The arm unit of a therapy cycle has a sheet housing with a slot along its underside. A support moves in the rear part of the slot; the front part must be closed so that fingers cannot reach the belts.

Datum: the rear of two fixing points, front positive.

- Fixing points: two M4 threaded pillars at 0 and 32 mm, on the slot's centreline, with level ends.
- The slot is 40 mm wide and ends at +128 mm. That end lies 10 mm lower than the pillars' ends, and a belt runs about 25 mm from it.
- The unit turns about an upright axis at -135 mm. A fixed plate below reaches 71 mm from that axis, so the cover must stay in front of -64 mm.
- The unit sits high on the machine and toward the patient, so every gram counts against tipping.
- It is seen from a low chair and wiped clean.
- Make 500 a year.

A flat cover on two level pillars needs no bends. I laser-cut it from 4 mm aluminium 5052-H32 and powder-coat it. It weighs about 77 g, where steel of the same gauge would weigh nearly three times as much.

The strip is 38 mm wide, which leaves 1 mm on each side of the slot, too little for a finger. It runs from -62 to +127 mm, 189 mm in all. The rear end stays 2 mm clear of the fixed plate as the unit turns, and the front stops 1 mm short of the slot's end.

Length and thickness keep fingers out at the front. The cover's underside lies 6 mm above the slot's end, so the gap there is 6 mm on the slant. ISO 13857 allows a slot of up to 8 mm from 20 mm before the danger, and the belt is about 25 mm away. The front 95 mm hangs free, and a push of 30 N at its end bends it up by 0.6 mm, so the gap stays under 7 mm. A 1.5 mm cover that ended at +120 mm would leave a gap of 12 mm, enough for a slim finger to reach the belt, and the same push would bend it by 9 mm. At the full length, 3 mm sheet would save 19 g, but the push would bend it by 1.4 mm and open its gap from 7 to 8.5 mm.

Two 4.5 mm holes at 0 and 32 mm take the M4 screws. The corners are rounded to 4 mm, since they can be touched from below.

CAD program (build123d, mm):

```python
"""Belly strip.

x points to the front; x = 0 is the cover's rear end, 62 mm behind the brief's datum.
BELLY_FROM, BELLY_TO and BELLY_SCREWS count from a point 168 mm behind that datum.
"""

from build123d import *

CLEAR = {3: 3.4, 4: 4.5, 5: 5.5, 6: 6.6, 8: 9, 10: 11}
BELLY_T = 4  # a push from below must not open the front gap to a finger
HEAD_SLOT_HALF = 20
BELLY_FROM = 106
BELLY_TO = 295  # 1 mm short of the slot's end
BELLY_SCREWS = (168, 200)

with BuildPart() as belly:
    with BuildSketch():
        with Locations(((BELLY_TO - BELLY_FROM) / 2, 0)):
            RectangleRounded(BELLY_TO - BELLY_FROM, 2 * HEAD_SLOT_HALF - 2, 4)
        with Locations(*[(x - BELLY_FROM, 0) for x in BELLY_SCREWS]):
            Circle(CLEAR[4] / 2, mode=Mode.SUBTRACT)
    extrude(amount=BELLY_T)

result = belly.part
```
